- Carry 630 A at 50 Hz through a 24 kV bushing, from the tank's live rod to a cable lug. Stay below 90 °C and survive 23 kA for 2 s.
- Distances run outward from the tank wall's face, along the bushing's axis.
- Tank side: an M16 rod in an insulated rubber stem screws in at 50.5 mm. The well round it is 36 mm across at its floor, at 52 mm.
- Cable side: a flat copper lug with a 17 mm hole bears at 144.5 mm. An M16 screw clamps it at 50 Nm, about 15.6 kN. Both threads need 29 mm of full depth.
- Cast epoxy surrounds the part from 52 to 143 mm. Its outside is 46 mm across at the outer end.
- From 128.5 mm outward, a live screen surrounds the epoxy. Elsewhere the surface sees the field of a 125 kV impulse.
- A fault pulls outward with 0.9 kN.
- No water may pass through.
- 30,000 a year.

The two contact faces set the length: 144.5 − 50.5 = 94 mm. I turn it from 30 mm ETP copper bar and silver it, so the contacts stay low in resistance when warm.

- **Section.** Round the threads, 506 mm² remains: 630/506 = 1.2 A/mm². The lug bears on a 433 mm² ring, at 15,600/433 = 36 MPa.
- **Holes.** Each M16 hole is tapped 34 mm, because the tap's lead spoils the last 5. Both are blind. About 13 mm of solid copper between them blocks water.
- **Groove.** A groove 1.5 mm deep locks the rod in the epoxy. Its shoulder takes 900/134 = 7 MPa in a fault. It lies over the solid middle, where it costs no thread wall, and R6 blends keep the field low.
- **Ends.** The tank end stands 1.5 mm out of the epoxy in the field, so its rim is rounded R1.5. The lug end is screened and needs only a 0.5 mm chamfer.
- **Turning.** A knurl near the lug end, drawn here as a smooth surface, resists the 50 Nm.

The model, in CadQuery:

```python
"""Conductor. x = 0 is its tank-side face, 50.5 mm out from the tank wall's face; x runs outward."""

from math import radians, tan
import cadquery as cq

CONE_L = 90
THREAD, PITCH, THREAD_DEPTH = 16, 2, 29
PALM_T = 16
ROD_D = 30
ROD_PROUD = 1.5
EDGE = 0.5
KEY_W, KEY_RAMP, KEY_DEPTH, KEY_R, ROD_KEY = 10, 3, 1.5, 6, 42
TAP_DRILL, DRILL_ANGLE, TAP_LEAD, CHIP_ROOM = THREAD - PITCH, 140, 2.5 * PITCH, 2 * PITCH
ROD_TAPPED = THREAD_DEPTH + TAP_LEAD
CONTACT_X = -PALM_T / 2  # from here to BACK_X, stations are measured from the middle of the lug's thickness
TIP_X = CONTACT_X - ROD_PROUD
FOOT_X = TIP_X - CONE_L
FLANGE_T = 20
COLLAR_L = 33
FLANGE_X = FOOT_X - COLLAR_L
BACK_X = FLANGE_X - FLANGE_T
WELL_L = 55
SPIGOT_L = 3
TERMINAL_X = WELL_L - SPIGOT_L - ROD_PROUD  # from the tank wall's face
ROD_L = CONTACT_X - BACK_X - TERMINAL_X


def section(*corners):
    """A half section to revolve. Each corner is (along the axis, radius), with its rounding as a third."""
    points = [c[:2] for c in corners]
    half = cq.Sketch().polygon([*points, points[0]])
    for along, radius, *rounding in corners:
        if rounding:
            corner = cq.selectors.NearestToPointSelector((along, radius, 0))
            half = half.reset().vertices(corner).fillet(rounding[0])
    return half.reset()


def turned(half):
    """The solid that a half section sweeps around the X axis."""
    return cq.Workplane("XZ").placeSketch(half).revolve(360, (0, 0, 0), (1, 0, 0))


def drill_point(d):
    return d / 2 / tan(radians(DRILL_ANGLE / 2))


def key_groove(at):
    """Corners of a shallow, fully blended groove that locks cast-in metal along its axis."""
    r, root = ROD_D / 2, ROD_D / 2 - KEY_DEPTH
    return [(at, r, KEY_R), (at + KEY_RAMP, root, KEY_R), (at + KEY_W - KEY_RAMP, root, KEY_R), (at + KEY_W, r, KEY_R)]


def rod_outline():
    r = ROD_D / 2
    return [(0, 0), (0, r, ROD_PROUD), *key_groove(ROD_L - ROD_KEY - KEY_W), (ROD_L - EDGE, r), (ROD_L, r - EDGE), (ROD_L, 0)]


def tapped_hole(tapped):
    """Half section of a blind M16 hole from x = 0. The tapped depth includes the tap's lead."""
    r, core, drilled = THREAD / 2, TAP_DRILL / 2, tapped + CHIP_ROOM
    return section((0, 0), (0, r + EDGE), (EDGE, r), (tapped, r), (tapped, core), (drilled, core), (drilled + drill_point(TAP_DRILL), 0))


hole = turned(tapped_hole(ROD_TAPPED))
rod = turned(section(*rod_outline())).cut(hole).cut(hole.mirror("YZ", (ROD_L / 2, 0, 0)))

result = rod
```
